Needed 4,500 times a year, this gear runs between a sun of 18 teeth and a fixed ring of 72, both module 0.6 and 20 degrees, with its axis 13.5 mm from theirs. It turns at up to 1,600 rpm on a 6 mm hardened pin through a full row of twelve loose needle rollers, 2 mm thick and 9.8 long, between two 12 mm thrust washers that stand 10.2 apart. The pin load is 617 N continuous and 988 N at peak, in grease, and play at the needles adds directly to the gearbox's backlash.

The neighbours give the tooth count, (72 - 18) / 2 = 27, with tips at 17.4 mm. A width of 10 mm leaves 0.2 float between the washers. With 0.3 chamfered off each end of the bore, the race is 9.4 mm long and carries the 9.8 mm needles on all but their ends.

The needles run directly in the gear, so the bore must be a hard, true race. That leads to 20MnCr5, hobbed, case-hardened and then ground in the bore and on both faces. The bore is 10.005 mm: pin plus two needles plus 0.005 play, kept small for the sake of backlash. From there to the tooth roots is a rim of 2.35 mm.

The hard case is only 0.12 mm deep, so that the small tooth tips keep a tough core. Grinding eats into it, so the bore and faces may have no more than 0.03 mm a side left on for grinding, which means a bore of 9.945 mm before hardening. That leaves 0.09 mm of hard race, while the needles' highest shear at peak load lies about 0.02 mm down. Teeth are thinned by 0.02 mm, and the tips are chamfered at both ends, so the gear can go in either way round.

CAD program (FreeCAD, mm):

```python
"""Planet gear."""

from math import acos, asin, cos, pi, radians, sin, sqrt, tan

import FreeCAD as App
import Part
from FreeCAD import Vector

EDGE = 0.3  # lead-in on fits
MODULE = 0.6
PRESSURE_ANGLE = 20
PLANET_TEETH = 27
PLANET_D = MODULE * (PLANET_TEETH + 2)
THINNING = 0.02  # with the sun's 0.03, the ring's 0.02 and the needles' play, 12 to 15 arcmin at the output
ROOT_R = 0.2
TOOTH_CHAMFER = 0.4
PLANET_W = 10
PIN_D = 6
NEEDLE_D = 2
PLANET_BORE = PIN_D + 2 * NEEDLE_D + 0.005  # the needles' outer race


def half_section(corners):
    """The face of a turned piece, from its (diameter, height) corners."""
    points = [Vector(d / 2, 0, z) for d, z in corners]
    return Part.Face(Part.makePolygon(points + points[:1]))


def tooth_end(tip_d, face, way):
    """Corners of the lead-in on a gear's tips, from its face to beyond the tips."""
    return [(tip_d - 2 * TOOTH_CHAMFER, face), (tip_d + 2 * TOOTH_CHAMFER, face + way * 2 * TOOTH_CHAMFER)]


def polar(r, angle):
    return Vector(r * cos(angle), r * sin(angle), 0)


def gear_outline(teeth):
    """An involute wheel with a tooth on +x."""
    pitch_r, alpha = MODULE * teeth / 2, radians(PRESSURE_ANGLE)
    base_r = pitch_r * cos(alpha)
    inner_r = pitch_r - MODULE * 1.25
    outer_r = pitch_r + MODULE
    width = pi * MODULE / 2 - THINNING

    def flank_angle(r):
        roll = acos(min(1, base_r / r))
        return width / (2 * pitch_r) + tan(alpha) - alpha - tan(roll) + roll

    def flank(r, side):
        return polar(r, side * flank_angle(r))

    # the root fillets touch the root circle and the radial foot of the flanks
    fillet_r = inner_r + ROOT_R
    fillet_angle = flank_angle(inner_r) + asin(ROOT_R / fillet_r)
    foot_r = sqrt(fillet_r**2 - ROOT_R**2)

    def root_fillet(side):
        centre = polar(fillet_r, side * fillet_angle)
        middle = centre + (flank(inner_r, side) - centre).normalize() * ROOT_R
        return Part.Arc(polar(inner_r, side * fillet_angle), middle, flank(foot_r, side)).toShape()

    def involute(side):
        curve = Part.BSplineCurve()
        curve.interpolate([flank(base_r + (outer_r - base_r) * k / 5, side) for k in range(6)])
        return curve.toShape()

    pitch_angle = 2 * pi / teeth
    tooth = [
        root_fillet(-1),
        Part.LineSegment(flank(foot_r, -1), flank(base_r, -1)).toShape(),
        involute(-1),
        Part.Arc(flank(outer_r, -1), Vector(outer_r, 0, 0), flank(outer_r, 1)).toShape(),
        involute(1),
        Part.LineSegment(flank(base_r, 1), flank(foot_r, 1)).toShape(),
        root_fillet(1),
        Part.Arc(
            polar(inner_r, fillet_angle),
            polar(inner_r, pitch_angle / 2),
            polar(inner_r, pitch_angle - fillet_angle),
        ).toShape(),
    ]
    edges = [e.rotated(Vector(0, 0, 0), Vector(0, 0, 1), 360 * k / teeth) for k in range(teeth) for e in tooth]
    return Part.Face(Part.Wire(edges))


teeth = gear_outline(PLANET_TEETH)
blank = half_section([(0, PLANET_W), *tooth_end(PLANET_D, PLANET_W, -1), *reversed(tooth_end(PLANET_D, 0, 1)), (0, 0)])
planet = blank.revolve(Vector(0, 0, 0), Vector(0, 0, 1), 360)
planet = planet.common(teeth.extrude(Vector(0, 0, PLANET_W))).removeSplitter()
planet = planet.cut(Part.makeCylinder(PLANET_BORE / 2, PLANET_W))
bore_edges = [
    e for e in planet.Edges
    if isinstance(e.Curve, Part.Circle) and abs(e.Curve.Radius - PLANET_BORE / 2) < 0.001
]
planet = planet.makeChamfer(EDGE, bore_edges)

result = planet
Part.show(result)
```
